Needed: a holder for the positioning module and control receiver at the tail of a small quadcopter, 10,000 a year. It gets bumped in crashes and in the post.

Datum: middle of the base plate's top face; y aft, z up.
- Plate: M2 screws from below at (±7.2, 50.2), standing 4.5 mm above the top face; 2.2 mm hole at (0, 50.2); rear edge at y = 53.
- The guard comes down afterwards. Its walls at x = ±10.05 have grooves 1 mm deep and 1.7 mm wide at y = 53.7, up to z = 12.2. Above z = 12.4 its edge is a hollow arc, radius 15 about y = 70.3. Its round duct walls, 34.3 mm in outer radius about (±42.1, 39.1) and cut by the same grooves, and two 4.3 mm bosses at (±4.6, 45.7) reach down to the plate.
- Rings beside the pod end at y = 76.5 and should meet a wall first.
- Module: board 15 x 15 x 2 with a 12 x 12 x 3.5 antenna on top, which needs open sky.
- Receiver 17 x 11 x 2.4, wired to the module and forward.
- T antenna lying crosswise, 53.6 long: wire 1.0, hub 3.2 long and 2.2 thick.

Bumps call for a part that yields, and the modules should go in without screws. TPU does both. Its mould has two halves, left and right, with slides for the two module rooms.

The module's seat slopes 32°, facing up and aft with nothing close over it. The seat is 2.05 mm high for the 2 mm board, which snaps under a 0.8 mm lip at each end. The receiver slides into a room beneath it from the front, so their wires stay short. The room stays open there, so a drop of glue holds the receiver. Under the pod a split clip with a 0.9 mm bore grips the 1.0 mm antenna wire, and the hub lies between its halves.

Screws in soft plastic locate poorly. A peg in the plate and a key on each side, 1.0 x 1.6 mm, therefore hold the pod in line. The foot is 5.6 mm high, enough for 4.5 mm of screw; its screw holes, which slant to the mould's slides, are drilled after moulding. The pod ends at y = 75.7, just ahead of the rings.

The part in build123d (millimetres):

```python
"""Tail pod."""

import math
from build123d import *

SIDES = (1, -1)
DRAFT = 0.6
M2_PILOT = 1.6
MOTOR_X, MOTOR_Y = 42.1, 39.1
POD_SCREWS = [(s * 7.2, 50.2) for s in SIDES]
POD_PEG = (0, 50.2)
PILOT_D, PILOT_L = 2.1, 2.2                 # the peg that stands in the plate's 2.2 hole
RING_R = 37.4
RING_LOW = 12.4
SIDE_BLEND, REAR_BLEND, FRONT_BLEND = 15.0, 15.0, 30.0
POD_W = 20.0
POD_FOOT, POD_FOOT_H = [(8.4, 48.1, 1), (9.8, 51.6), (9.8, 53.3)], 5.6   # stands on the plate
POD_KEY, POD_KEY_Y, POD_KEY_Z, POD_PLAY = (1.0, 1.6), 53.7, (7, 12), 0.05   # a key on each side slides into a groove of the guard
POD_SIDE = [(51.3, 0), (51.3, 12.1), (56.6, 12.1), (57.2, 14.7), (60.7, 14.6), (74.4, 6.4), (75.7, 1.8), (75, -1.4), (67.6, -0.3), (64.8, -2.2), (62.8, -4.3), (56.6, -3.8), (53, -1), (53, 0)]
GPS_AT = (67.4, 10.7)
GPS_TILT = 32
GPS_W = 15.0
GPS_H = 5.5
PATCH_H = 3.5
GPS_LIP = 0.8
RECEIVER, RECEIVER_AT = (17, 11, 2.4), (-1.2, -9.5)   # its middle lies 1.2 up the slope, its underside 9.5 under the module's face
DIPOLE_AT = (62, -1.3)
DIPOLE_HUB, CLIP_BORE, CLIP_THROAT = (3.2, 2.2), 0.9, (0.5, 1.4)   # the soft clip grips the wire, and the hub lies between its two halves


def outline(points, plane=Plane.XY):
    """A closed outline through (u, v) or (u, v, corner radius)."""
    corners = [tuple(p[:2]) for p in points]
    if sum(a[0] * b[1] - a[1] * b[0] for a, b in zip(corners, corners[1:] + corners[:1])) < 0:
        corners.reverse()
    with BuildSketch() as sketch:
        Polygon(*corners, align=None)
        for u, v, radius in (p for p in points if len(p) > 2):
            fillet(sketch.vertices().sort_by_distance((u, v, 0))[0], radius)
    return plane * sketch.sketch.face()


def both(half):
    """Half an outline and its mirror image."""
    return [*half, *((-p[0], *p[1:]) for p in reversed(half))]


def level(z):
    return Plane.XY.offset(z)


def side(x):
    return Plane.YZ.offset(x)


UP, DOWN = (Align.CENTER, Align.CENTER, Align.MIN), (Align.CENTER, Align.CENTER, Align.MAX)


def pilot():
    """A peg under z = 0, with its lead-in."""
    with BuildPart() as peg:
        Cylinder(PILOT_D / 2, PILOT_L, align=DOWN)
        chamfer(peg.edges().sort_by(Axis.Z)[0], 0.3)
    return peg.part


def blend_centres():
    """Centre and radius of the four hollow arcs that join the rings."""
    reach = lambda radius, half: math.sqrt((RING_R + radius) ** 2 - half ** 2)
    out = MOTOR_X + reach(SIDE_BLEND, MOTOR_Y)
    return [((0, -MOTOR_Y - reach(FRONT_BLEND, MOTOR_X)), FRONT_BLEND), ((out, 0), SIDE_BLEND), ((0, MOTOR_Y + reach(REAR_BLEND, MOTOR_X)), REAR_BLEND), ((-out, 0), SIDE_BLEND)]


GPS_PLANE = Plane((0, *GPS_AT), (1, 0, 0), (0, math.sin(math.radians(GPS_TILT)), math.cos(math.radians(GPS_TILT))))


def pod_pocket(reach=3.0):
    """Seat of the positioning module, whose board snaps under a lip at each end, with the way for its lead."""
    with BuildPart() as pocket:
        with BuildSketch(GPS_PLANE.offset(-GPS_H)):
            RectangleRounded(GPS_W + 0.1, GPS_W + 0.1, 0.5)
        extrude(amount=GPS_H - PATCH_H + 0.05)
        with BuildSketch(GPS_PLANE.offset(-GPS_H)):
            RectangleRounded(GPS_W + 0.1, GPS_W - 2 * GPS_LIP, 0.5)
        extrude(amount=GPS_H + reach, taper=-DRAFT)
        with BuildSketch(GPS_PLANE.offset(-GPS_H)):
            with Locations((0, -5.2)):
                RectangleRounded(6, 3, 1)
        extrude(amount=-1.7)
        with BuildSketch(GPS_PLANE.offset(-1.5)):
            with Locations((0, GPS_W / 2 - GPS_LIP)):
                Rectangle(3.4, 2.4)
        extrude(amount=1.5 + reach, taper=-DRAFT)
    return pocket.part


def pod_room(reach=22.0):
    """The receiver's room under the module, open to the front, and the way for its antenna's hub and lead."""
    half, top = RECEIVER[0] / 2 + 0.05, RECEIVER_AT[1] + RECEIVER[2] + 0.1
    across = lambda v: Plane(GPS_PLANE.from_local_coords((0, v, 0)), (1, 0, 0), -GPS_PLANE.y_dir)
    with BuildPart() as room:
        extrude(outline(both([(half, RECEIVER_AT[1]), (half, top)]), across(RECEIVER_AT[0] + RECEIVER[1] / 2)), reach, taper=-DRAFT)
        extrude(outline(both([(5.2, -15.4, 1), (5.2, RECEIVER_AT[1] + 1)]), across(-1.5)), reach - 5.8, taper=-DRAFT)
        wide, high = (size / 2 + POD_PLAY for size in DIPOLE_HUB)
        wire = GPS_PLANE.to_local_coords(Vector(0, *DIPOLE_AT)).Z
        extrude(outline(both([(wide, wire - high), (wide, wire + high)]), across(6)), 8, taper=-DRAFT)
    return room.part


half = POD_W / 2
with BuildPart() as pod:
    extrude(outline(POD_SIDE, side(0)), half, taper=1)
    extrude(outline([(half + 1, 57), (half, 58), (half - 0.7, 72), (half - 3.4, 76), (half + 1, 76)], level(-6)), 24, mode=Mode.SUBTRACT)
    with BuildSketch(Plane(GPS_PLANE.origin, (1, 0, 0), -GPS_PLANE.y_dir)):
        Polygon((half - 1.4, 0), (half + 1, -4.5), (half + 1, 1), (half - 1.4, 1), align=None)
    extrude(amount=12, both=True, mode=Mode.SUBTRACT)
    extrude(outline([(4.5, 7.2), (half + 1, 0), (half + 1, 7.2)], Plane((0, 72.2, 0), (1, 0, 0), (0, -1, 0))), -4, mode=Mode.SUBTRACT)
    with BuildSketch(side(half - 0.2)):
        with Locations((POD_KEY_Y, sum(POD_KEY_Z) / 2)):
            RectangleRounded(POD_KEY[1], POD_KEY_Z[1] - POD_KEY_Z[0], 0.5)
    extrude(amount=POD_KEY[0] + 0.2)
    mirror(about=Plane.YZ)
    extrude(outline(both(POD_FOOT)), POD_FOOT_H)
    with Locations(POD_PEG):
        add(pilot())
    (centre, radius) = blend_centres()[2]
    with BuildPart(mode=Mode.SUBTRACT):
        with Locations((0, 56, RING_LOW - 0.2)):
            Box(30, 12, 5, align=UP)
        with Locations((*centre, 0)):
            Cylinder(radius - 0.1, 20, align=UP, mode=Mode.SUBTRACT)
    add(pod_pocket(), mode=Mode.SUBTRACT)
    add(pod_room(), mode=Mode.SUBTRACT)
    # clip for the receiver's antenna
    with BuildSketch(side(0)):
        with Locations(Location(DIPOLE_AT, -90 - GPS_TILT)):
            Circle(CLIP_BORE / 2)
            add(outline(both([(CLIP_THROAT[0] / 2, 0), (CLIP_THROAT[0] / 2, CLIP_THROAT[1]), (1.2, 4.5)])))
    extrude(amount=half + 1, both=True, mode=Mode.SUBTRACT)
    with Locations(*POD_SCREWS):
        Cylinder(M2_PILOT / 2, POD_FOOT_H, align=UP, mode=Mode.SUBTRACT)

result = pod.part
```
